- Carries two shock absorbers that stop a swivelling head at the ends of its swing.
- Seat: the flat top of an aluminium drive body, 70 wide, with two M6 threads 37 apart across it, symmetrical about the centre line. Screws may enter by 6 mm only and take 5 N·m, because air bores lie below.
- Absorbers: M10 x 1 bodies with 41 mm of thread, parallel to the seat and square to the line of the M6 holes. Their axes are 86 apart and 7.5 above the seat. Each has a nut, 15 across flats, in front and behind, and the user sets it lengthwise.
- Load: up to 250 N along one absorber at a time.
- Room: overhead, turning parts pass 17 above the seat. On the swivel's side, a fixed ring comes within 10.5 of the line of the M6 holes, and a turning table, 8 to 17 above the seat, within 11.5.
- Coolant mist; 300 a year.

Four holes in a straight bar do the job, so it is milled from 15 x 15 rectangular 6061, 103 long, and anodised.

- The absorbers' height of 7.5 is the middle of the 15 mm section. That leaves 2.5 of metal above and below each M10 x 1 hole, and faces as high as the nuts are wide.
- The M6 heads are sunk 7, which leaves 8 under them: a 14 mm screw enters the body by exactly the allowed 6.
- Bending at a screw: 250 N × 24.5 mm on a drilled section of about 430 mm³ gives 14 MPa.
- Slip decides more than strength. The off-centre load puts about 415 N on the worse screw's seat. At 5 N·m each screw clamps with roughly 4,200 N, so friction of 0.15 holds about 625 N.

CAD program (CadQuery, mm):

```python
"""Absorber bar."""

import cadquery as cq

CLEAR = {2.5: 2.7, 4: 4.5, 5: 5.5, 6: 6.6}
CBORE = {4: 8, 5: 9, 6: 11}
EDGE = 0.3
TOP_M = 6
TOP_Y = 18.5
BAR_L = 103
BAR_W = 15
BAR_H = 15
BAR_SINK = 7
SHOCK_M = 10
SHOCK_Y = 43

bar = (
    cq.Workplane("XY")
    .box(BAR_W, BAR_L, BAR_H, centered=(True, True, False))
    .faces(">Z")
    .workplane(origin=(0, 0, BAR_H))
    .pushPoints([(0, -TOP_Y), (0, TOP_Y)])
    .cboreHole(CLEAR[TOP_M], CBORE[TOP_M], BAR_SINK)
    .faces(">Z")
    .edges("%CIRCLE")
    .chamfer(EDGE)
    .faces(">X")
    .workplane(origin=(BAR_W / 2, 0, BAR_H / 2))
    .pushPoints([(-SHOCK_Y, 0), (SHOCK_Y, 0)])
    .hole(SHOCK_M)
)

result = bar
```
